Thumb latch that holds a pull-out bin in a robot. Datum: x forward from the rear edge of the robot's catch window, y from the middle, z up from the floor of the latch's pocket in the bin (mm).

- Pocket: y ±13.9, front wall x 9.4, top z 16.7, open to the rear for a thumb. Guide slots at x -0.2 to 2.2 reach y ±15.5.
- Window: 6.8 long, 13.6 wide, in a ceiling whose underside is at z 18.1.
- Travel 3 down; the bin must snap in without a hand on the latch.
- Spring: 4 outside, 14.5 long at rest, at x 5.2, pushing up with 2 to 3 N.
- Two 2 mm steel pins at y ±8.5, z 7.5, from x 5.4 forward, may serve as upper stops.
- Laden bin 7.5 N; knocks ten times that.
- Polycarbonate pocket, 200,000 a year.

Acetal slides on polycarbonate without grease and stands many presses. One moulding holds the thumb scoop, guide, catch, stops and spring seat.

A 2.1 mm plate runs in the guide slots and keeps the latch upright. Behind it is a scoop 27 mm wide with 1.6 mm walls. At rest two toes bear under the steel pins, and the latch's underside is 3 mm above the floor.

The catch then reaches z 19.9, or 1.8 mm into the window. Pressed down 3 mm, it clears the ceiling by 1.2 mm. It is 12 mm wide, so a 75 N knock presses on 21.6 mm² with 3.5 MPa. Its rear face leans less than 2°, too little for a pull on the bin to work it open.

The catch's front slopes at 31°, so pushing the bin in drives the latch down. The spring sits in a 4.7 mm hole that is closed at the top.

The model, in build123d:

```python
"""Latch, drawn where it sits in the robot: the brief's datum lies at x -147.6, y 0, z 45.5."""

from math import radians, tan
from build123d import *

DRAFT = 0.7
BIN_R = 157.2
BIN_TOP = 62.2
LATCH_X = -147.6
LATCH_HALF = 13.5
LATCH_Z = 48.5
LATCH_SPRING_X, LATCH_PIN, CATCH_LENGTH = -142.4, (8.5, 53), 6


def rect(x0, x1, y0, y1, r=0):
    with BuildSketch() as sketch:
        with Locations(((x0 + x1) / 2, (y0 + y1) / 2)):
            Rectangle(abs(x1 - x0), abs(y1 - y0))
        if r:
            fillet(sketch.vertices(), r)
    return sketch.sketch


def disc(r, at=(0, 0)):
    with BuildSketch() as sketch:
        with Locations(at):
            Circle(r)
    return sketch.sketch


def outline(corners):
    """A polygon; a third number rounds that corner."""
    area = sum(a[0] * b[1] - a[1] * b[0] for a, b in zip(corners, corners[1:] + corners[:1]))
    with BuildSketch() as sketch:
        Polygon(*[c[:2] for c in (corners if area > 0 else corners[::-1])], align=None)
        for x, y, r in (c for c in corners if len(c) > 2):
            fillet(sketch.vertices().sort_by_distance((x, y, 0))[0], r)
    return sketch.sketch


def prism(sketch, z0, z1, draft=DRAFT):
    """The sketch at z0, drawn in by the draft on its way to z1."""
    way, solids = 1 if z1 > z0 else -1, []
    for face in sketch.faces():
        solid = Solid.extrude(Pos(0, 0, z0) * face, (0, 0, z1 - z0))
        if draft:
            walls = [f for f in solid.faces() if abs(f.normal_at().Z) < 0.5]
            solid = solid.draft(walls, Plane((0, 0, z0), z_dir=(0, 0, way)), draft)
        solids.append(solid)
    return solids[0] if len(solids) == 1 else Part(solids)


def along_x(sketch, x0, x1, draft=0):
    """The sketch is drawn in y and z."""
    return Plane.YZ.location * prism(sketch, x0, x1, draft)


def along_y(sketch, y0, y1, draft=0):
    """The sketch is drawn in x and z."""
    return Plane.XZ.location * prism(sketch, -y0, -y1, draft)


def post(r, z0, z1, at=(0, 0), draft=DRAFT):
    plane = Plane((at[0], at[1], z0), x_dir=(0.6, 0.8, 0), z_dir=(0, 0, 1 if z1 > z0 else -1))
    height = abs(z1 - z0)
    return Solid.make_cone(r, r - height * tan(radians(draft)), height, plane) if draft else Solid.make_cylinder(r, height, plane)


def pad(sketch, z0, z1, draft=DRAFT):
    add(prism(sketch, z0, z1, draft))


def cut(*solids):
    add(list(solids), mode=Mode.SUBTRACT)


def posts(places, d, z0, z1, draft=DRAFT):
    return [post(d / 2, z0, z1, at, draft) for at in places]


def bosses(places, d, z0, z1, draft=DRAFT):
    add(posts(places, d, z0, z1, draft))


def holes(places, d, z0, z1, draft=0):
    cut(*posts(places, d, z0, z1, draft))


def both(solid):
    return [solid, solid.mirror(Plane.XZ)]


def scoop(g):
    """Where the thumb presses the latch down."""
    half, top = LATCH_HALF - g, BIN_TOP - 0.2
    section = outline([(-half, top), (0.3 - half, LATCH_Z + g, 3.4 - g), (half - 0.3, LATCH_Z + g, 3.4 - g), (half, top)])
    return along_x(section, LATCH_X + 1, -160) & prism(rect(-170, LATCH_X + 1.2 - g, -20, 20), top, 40)


def latch_stop_band():
    return prism(rect(-160, -130, LATCH_PIN[0] - 2, LATCH_PIN[0] + 2), BIN_TOP - 0.2, LATCH_Z)


back, top = LATCH_X, BIN_TOP - 0.2
with BuildPart() as latch:
    add((scoop(0) & prism(disc(BIN_R + 0.2), top, LATCH_Z)) - scoop(1.6))
    pad(rect(back - 0.05, back + 2.05, -15.3, 15.3), top, LATCH_Z)
    bosses([(LATCH_SPRING_X, 0)], 7.6, top, LATCH_Z)
    holes([(LATCH_SPRING_X, 0)], 4.7, LATCH_Z, top - 2, DRAFT)
    toe, under = LATCH_SPRING_X + 3.6, LATCH_PIN[1] - 1  # stop under the two pins
    add(both(along_y(outline([(back + 1, LATCH_Z + 0.5), (toe, LATCH_Z + 0.5), (toe, under), (back + 2.6, under), (back + 2.4, top), (back + 1, top)]), 0, 20) & latch_stop_band()))
    catch = outline([(back, top), (back + 0.1, top + 3.4), (back + 0.7, top + 3.4), (back + CATCH_LENGTH, top + 0.2), (back + CATCH_LENGTH, top)])  # a lead-in of 31 degrees, from below the bay's roof
    add(along_y(catch, -9, 9) & prism(rect(-150, -140, -6, 6), top, 70))

result = latch.part
```
